We need the sliding rod of a small electric actuator, which carries 200 N in push or pull between a nut at its rear and an eye at its front, 61.3 mm apart from shoulder to shoulder. Both neighbours have M7 x 0.75 studs 19 mm long whose thread starts 4 mm from the shoulder; the nut's stud begins with a 7.33 mm neck, 3.3 mm long with its lead-in, that should grip. The rod slides in a 9.15 mm guide bore and must clear a 4 mm screw that turns inside it; fully out, 30 N acts sideways 59.3 mm ahead of the guide, which then sits 7 mm from the rod's rear end. Indoor use, 20,000 a year.

The guide sets the outside at 9 mm, and the screw inside calls for a hollow rod. I turn it from 6061-T6 with a 6 mm bore, which clears the screw by 1 mm all round and saves mass.

Each end is tapped M7 x 0.75 to a depth of 20.5 mm, so a 19 mm stud can't bottom. Ahead of the thread, a 7.25 mm counterbore, 4.5 mm deep, takes the studs' plain part. It is 0.08 mm smaller than the nut's neck, which locks that joint.

Both ends are alike, so the rod can't be fitted the wrong way round.

The worst section is the tapped one at the guide: 30 x 59.3 = 1,779 N mm on a 9 mm tube with a 7 mm bore gives 39 MPa, far below yield. Anodising hardens the sliding surface.

The part in CadQuery (millimetres):

```python
"""Rod."""

import cadquery as cq

STROKE = 50.8
OVERTRAVEL = 1
SMALL_LEAD_IN = 0.15
BODY_L = 58.5
TUBE_SEAT = 12
TUBE_X = BODY_L - TUBE_SEAT
CAP_X = 112
NUT_X = TUBE_X + OVERTRAVEL
NUT_L = CAP_X - STROKE - NUT_X  # length of the nut behind the rod
ROD_D, ROD_X, EYE_X = 9, NUT_X + NUT_L, 122.5
ROD_L = EYE_X - ROD_X
ROD_BORE, ROD_MOUTH_D, ROD_MOUTH_L, ROD_TAP_L, ROD_DRILL_L = 6, 7.25, 4.5, 20.5, 23
STUD_D = 7
STUD_PITCH = 0.75


def turned(*points):
    """A round piece about Z, from the (diameter, z) points of its half section."""
    return (
        cq.Workplane("XZ")
        .polyline([(d / 2, z) for d, z in points])
        .close()
        .revolve(360, (0, 0), (0, 1))
    )


drill_d = STUD_D - STUD_PITCH
# Both ends are alike: chamfered, counterbored and tapped
end = [(ROD_D, SMALL_LEAD_IN), (ROD_D - 2 * SMALL_LEAD_IN, 0), (ROD_MOUTH_D + 2 * SMALL_LEAD_IN, 0), (ROD_MOUTH_D, SMALL_LEAD_IN), (ROD_MOUTH_D, ROD_MOUTH_L),
       (STUD_D, ROD_MOUTH_L), (STUD_D, ROD_TAP_L), (drill_d, ROD_TAP_L), (drill_d, ROD_DRILL_L), (ROD_BORE, ROD_DRILL_L)]
rod = turned(*end, *[(d, ROD_L - z) for d, z in reversed(end)])

result = rod
```
